This plate closes the hub of a six-arm drone from above, 36 mm over the lower one. Measure from the hub's centre; the first arm lies along x, the others follow at 60 degrees.

Under it sit six arm blocks, each held by four M3 screws 125 and 153 mm out and 13.5 mm to either side. Twelve posts with M3 threads stand at 93 mm on the arms' lines and at 128 mm halfway between. A GPS mast with a 22 mm round foot goes on top at x 110, y -10 mm, on four M2.5 screws on a 16 mm circle, 45 degrees off the axes.

Standing at rated load, the two arms on the x axis press inward with about 1.2 kN. Fitters must reach plugs and leads between the plates from above. Keep it light. We rout sheet, but not carbon. One per drone, 200 a year.

Pressure decides the thickness here, since a thin plate would buckle. I take 3 mm phenolic laminate, routed.

Hands need openings and the load needs straight paths, so six windows leave six spokes, each along an arm. A spoke is 24 mm wide: 1.2 kN over 24 x 3 mm is 17 MPa. From 81 mm out the spokes flare, which leaves laminate round the posts at 93 mm and under the mast's foot.

The windows end at 106 mm. The rim from there to 143 mm ties the spokes together and holds the outer posts. Tabs 42 mm wide run out to 160 mm, 7 mm past the centres of the last block screws.

Window corners have a 4 mm radius, which spares the laminate sharp notches and suits the cutter. Holes are 3.2 mm for M3 and 2.7 mm for the mast.

The part in FreeCAD (millimetres):

```python
"""Top plate."""

import math
import FreeCAD as App
import Part
from FreeCAD import Vector


def polar(radius, angle, about=(0, 0)):
    return about[0] + radius * math.cos(math.radians(angle)), about[1] + radius * math.sin(math.radians(angle))


def bearing(start, end):
    return math.degrees(math.atan2(end[1] - start[1], end[0] - start[0]))


def swung(point, angle):
    return polar(math.hypot(*point), bearing((0, 0), point) + angle)


CLEAR = {2: 2.2, 2.5: 2.7, 3: 3.2}
ARMS = range(0, 360, 60)
PLATE_R = 143
TOP_T = 3
TAB_R, TAB_W = 160, 42
WINDOW_R, WINDOW_HUB_R, SPOKE_W, SPOKE_FLARE_R, SPOKE_FLARE = 106, 44, 24, 81, 16
INNER_POST_R = 93
RIM_POST_R = 128
INNER_POSTS = [polar(INNER_POST_R, a) for a in ARMS]
RIM_POSTS = [polar(RIM_POST_R, a + 30) for a in ARMS]
FOLD_R = 177
BLOCK_SCREWS = [(x, y) for x in (-52, -24) for y in (-13.5, 13.5)]
MAST_AT = (110, -10)
MAST_PCD = 16
ORIGIN, Z_AXIS = Vector(0, 0, 0), Vector(0, 0, 1)


def upright_edges(shape):
    return [e for e in shape.Edges if len(e.Vertexes) == 2 and e.BoundBox.ZLength > TOP_T / 2]


def plate_outline():
    tab = Part.makeBox(30, TAB_W, TOP_T, Vector(TAB_R - 30, -TAB_W / 2, 0))
    tab = tab.makeFillet(2, upright_edges(tab))
    disc = Part.makeCylinder(PLATE_R, TOP_T)
    body = disc.fuse([tab.rotated(ORIGIN, Z_AXIS, a) for a in ARMS]).removeSplitter()
    corners = [e for e in upright_edges(body)
               if abs(math.hypot(e.CenterOfMass.x, e.CenterOfMass.y) - PLATE_R) < 0.01]
    return body.makeFillet(3, corners)


def plate_window():
    """The window between two spokes, about the x axis."""
    root, flare = (swung((x, SPOKE_W / 2), -30) for x in (WINDOW_HUB_R, SPOKE_FLARE_R))
    rim = polar(WINDOW_R, SPOKE_FLARE - 30)
    points = [Vector(x, y, 0) for x, y in (rim, flare, root)]
    points += [Vector(x, -y, 0) for x, y in (root, flare, rim)]
    edges = [Part.LineSegment(p, q).toShape() for p, q in zip(points, points[1:])]
    edges.append(Part.Arc(points[-1], Vector(WINDOW_R, 0, 0), points[0]).toShape())
    window = Part.Face(Part.Wire(edges)).extrude(Vector(0, 0, TOP_T))
    return window.makeFillet(4, upright_edges(window))


PLATE_HOLES = [swung((FOLD_R + x, y), a) for a in ARMS for x, y in BLOCK_SCREWS] + INNER_POSTS + RIM_POSTS
MAST_SCREWS = [polar(MAST_PCD / 2, a) for a in range(45, 360, 90)]
MAST_HOLES = [(MAST_AT[0] + x, MAST_AT[1] + y) for x, y in MAST_SCREWS]

window = plate_window()
cutters = [window.rotated(ORIGIN, Z_AXIS, a + 30) for a in ARMS]
cutters += [Part.makeCylinder(CLEAR[3] / 2, TOP_T, Vector(x, y, 0)) for x, y in PLATE_HOLES]
cutters += [Part.makeCylinder(CLEAR[2.5] / 2, TOP_T, Vector(x, y, 0)) for x, y in MAST_HOLES]

result = plate_outline().cut(cutters)
Part.show(result)
```
